In a powered finger, a cord on the knuckle's axis bends the next joint. As the knuckle turns, the cord winds round a guide.

- The guide sits on a hardened steel spindle, 3 mm in diameter, and may turn on it.
- Along the spindle it has the room between a lug at 4.2 mm and a cover at 7.4 mm, measured from the finger's middle.
- The spindle and the cord's rear end are both fixed to the hand.
- The cord is 1 mm thick. Its centre must run at a radius of 3.5 mm and 5.65 mm from the finger's middle.
- The wrap grows to 90° as the finger closes.
- The pull is up to 86 N on the straight finger and 140 N on the closed one.
- The nearest fixed face is 5.4 mm from the axis. The finger's own shoulder, which swings round the axis, is 4.6 mm from it.
- Some sweat and dust get in.
- Needed: 600 a year.

A 1 mm cord on a 3.5 mm radius fixes the groove's floor at 6 mm diameter. I make the rim 8 mm, so the groove is as deep as the cord is thick and the cord can't climb out. That leaves 1.4 mm to the fixed face and 0.6 mm to the finger's shoulder. The groove is 1.3 mm wide, so the cord lies in it without being pinched.

At 90° of wrap the bore carries 140 x 1.41 = 197 N. On 3 x 2.7 mm that is 24 MPa. Aluminium bears that easily here, since the wound cord lies still and the guide hardly turns on the spindle, so no bush is needed. The bore is 3.07 mm and slips on the spindle.

The width of 2.7 mm centres the groove on the cord, 0.1 mm clear of the lug. It is turned from 7075 bar, grooved and reamed in one holding so that groove and bore run true, and then anodised.

The part in FreeCAD (millimetres):

```python
"""Tendon drum. The tendon winds onto it as the knuckle bends. It slips on the spindle, and the cover keeps it there.
z runs outward along the spindle; z = 0 is the face beside the lug, 4.3 mm from the finger's middle."""

import FreeCAD as App
import Part
from FreeCAD import Vector

BUSH_BORE = 3.07
DRUM_R = 3
DRUM_W = 2.7
DRUM_RIM_D = 8
DRUM_GROOVE = 1.3


def make_ring(inside, outside, length, z=0):
    base = Vector(0, 0, z)
    return Part.makeCylinder(outside / 2, length, base).cut(Part.makeCylinder(inside / 2, length, base))


drum = make_ring(BUSH_BORE, DRUM_RIM_D, DRUM_W)
groove = make_ring(2 * DRUM_R, DRUM_RIM_D + 1, DRUM_GROOVE, (DRUM_W - DRUM_GROOVE) / 2)

result = drum.cut(groove)
Part.show(result)
```
